- Base of a bench-top robotic hand's stand, used indoors; ten a year. The hand is carried about, so keep it light.
- Datum: x across, y forward, z = 0 at the plate's top.
- End walls lie at y = -34.5 and 20.5. Each has a key 18 wide that reaches 2 inward with its lower edge at z = -3, and 3.2 mm holes at x = ±44, z = -3. The walls end at z = -6.
- The front wall has openings 16 wide at x = ±32, from z = -6 to 0.3.
- Side covers lie at x = ±51, with 3.2 mm holes at y = -21 and 7, z = -3.
- A valve block covers x -32 to 43, y -8 to 19, with holes at (-28.5, -4) and (39.5, 14). Board spacers stand at (±34.5, -21.5). All take M3.
- M4 bench screws come from below at (±36, -12) and (±36, 6).
- Four 10 mm feet go underneath. A 150 N slap at (0, 40.5) must not tip the stand.

The slap decides the outline. It lands 20 mm ahead of the plate's front edge, so two toes, 12 wide, pass through the wall's openings to y = 44.5. Feet centred at y = 38.5 then reach past the slap. Each front foot takes about 77 N, and 77 x 18 mm on the toe's 12 x 6 root is 19 MPa.

The plate is milled from aluminium 6061-T6, 6 mm thick, which fills the height down to the walls' feet and leaves room for M3 threads in all four edges. Notches 18.2 wide and 3 deep seat the walls' keys, so the keys carry the hand's weight and the edge screws only clamp.

Two windows of about 55 x 16, under the valve block and the board, take out some 10.5 cm³, or 28 g. Enough rim stays around them for every screw.

The part in CadQuery (millimetres):

```python
"""Floor plate."""

import math
import cadquery as cq

M3, M4 = 3, 4
PITCH = {M3: 0.5, M4: 0.7}
BREAK = 0.3  # edge break and lead-in
INSIDE_R = 1.6  # inside corners, for a 3 mm end mill
DECK_BACK = -34.5
DECK_FRONT = 20.5
FLOOR_HALF, FLOOR_T = 51, 6
FLOOR_WINDOWS = [(0, 5, 56, 16, 4), (0, -19.5, 54, 16, 4)]  # under valves and board: middle, size, corner radius
FLOOR_SCREW_X = 44
PANEL_THREAD = 5.5
PANEL_DRILLED = 7
KEY_L = 18
NOTCH_W, NOTCH_IN, NOTCH_DEEP, NOTCH_R = KEY_L + 0.2, 4.5, 3, 2  # seats for the walls' keys, in the plate's front and back ends
TOE_X = (-32, 32)
TOE_W = 12
TOE_L = 24
BENCH_HOLES = [(x, y) for x in (-36, 36) for y in (-12, 6)]  # M4, to screw the stand down
COVER_SCREW_Y = (-21, 7)
MANIFOLD_X = (-32, 43)
MANIFOLD_SCREWS = [(MANIFOLD_X[0] + 3.5, -4), (MANIFOLD_X[1] - 3.5, 14)]
BOARD_AT = (0, -21.5)
BOARD_HOLE_X = 34.5


def tapped_hole(d, thread, drilled):
    """A blind tapped hole from z = 0 downward, with the drill's point."""
    core = (d - PITCH[d]) / 2
    tip = -drilled - core * math.tan(math.radians(20))
    profile = [(0, 0), (d / 2, 0), (d / 2, -thread), (core, -thread), (core, -drilled), (0, tip)]
    return cq.Workplane("XZ").polyline(profile).close().revolve(360, (0, 0), (0, 1))


def bores(places, d):
    """Through holes along z."""
    return cq.Workplane("XY").pushPoints(places).circle(d / 2).extrude(-FLOOR_T)


def pocket(x, y, width, length, r, depth):
    """A block with rounded corners from z = 0 downward."""
    return cq.Workplane("XY").center(x, y).rect(width, length).extrude(-depth).edges("|Z").fillet(r)


def board_holes():
    return [(BOARD_AT[0] + side * BOARD_HOLE_X, BOARD_AT[1]) for side in (-1, 1)]


# z = 0 is its top
toes = (
    cq.Workplane("XY")
    .pushPoints([(x, DECK_FRONT + TOE_L / 2) for x in TOE_X])
    .rect(TOE_W, TOE_L)
    .extrude(-FLOOR_T)
)
floor = (
    cq.Workplane("XY")
    .center(0, (DECK_BACK + DECK_FRONT) / 2)
    .rect(2 * FLOOR_HALF, DECK_FRONT - DECK_BACK)
    .extrude(-FLOOR_T)
    .union(toes)
    .edges("|Z and >Y")
    .fillet(TOE_W / 2 - 1)
    .edges("|Z")
    .edges(cq.selectors.BoxSelector((1 - FLOOR_HALF, DECK_FRONT - 0.1, -FLOOR_T), (FLOOR_HALF - 1, DECK_FRONT + 0.1, 0)))
    .fillet(INSIDE_R)
)
for x, y, width, length, r in FLOOR_WINDOWS:
    floor = floor.cut(pocket(x, y, width, length, r, FLOOR_T))
floor = floor.faces("|Z").edges().chamfer(BREAK)

# seats for the panels' keys
for y in (DECK_BACK, DECK_FRONT):
    floor = floor.cut(pocket(0, y, NOTCH_W, 2 * NOTCH_IN, NOTCH_R, NOTCH_DEEP))

floor = floor.cut(bores(BENCH_HOLES, M4)).cut(bores(MANIFOLD_SCREWS + board_holes(), M3))

# tapped holes for the panels in the two ends, and for the cover in the sides
screw_hole = tapped_hole(M3, PANEL_THREAD, PANEL_DRILLED)
for side in (-1, 1):
    for y, tilt in ((DECK_BACK, 90), (DECK_FRONT, -90)):
        floor = floor.cut(screw_hole.rotate((0, 0, 0), (1, 0, 0), tilt).translate((side * FLOOR_SCREW_X, y, -FLOOR_T / 2)))
    for y in COVER_SCREW_Y:
        floor = floor.cut(screw_hole.rotate((0, 0, 0), (0, 1, 0), side * 90).translate((side * FLOOR_HALF, y, -FLOOR_T / 2)))

result = floor
```
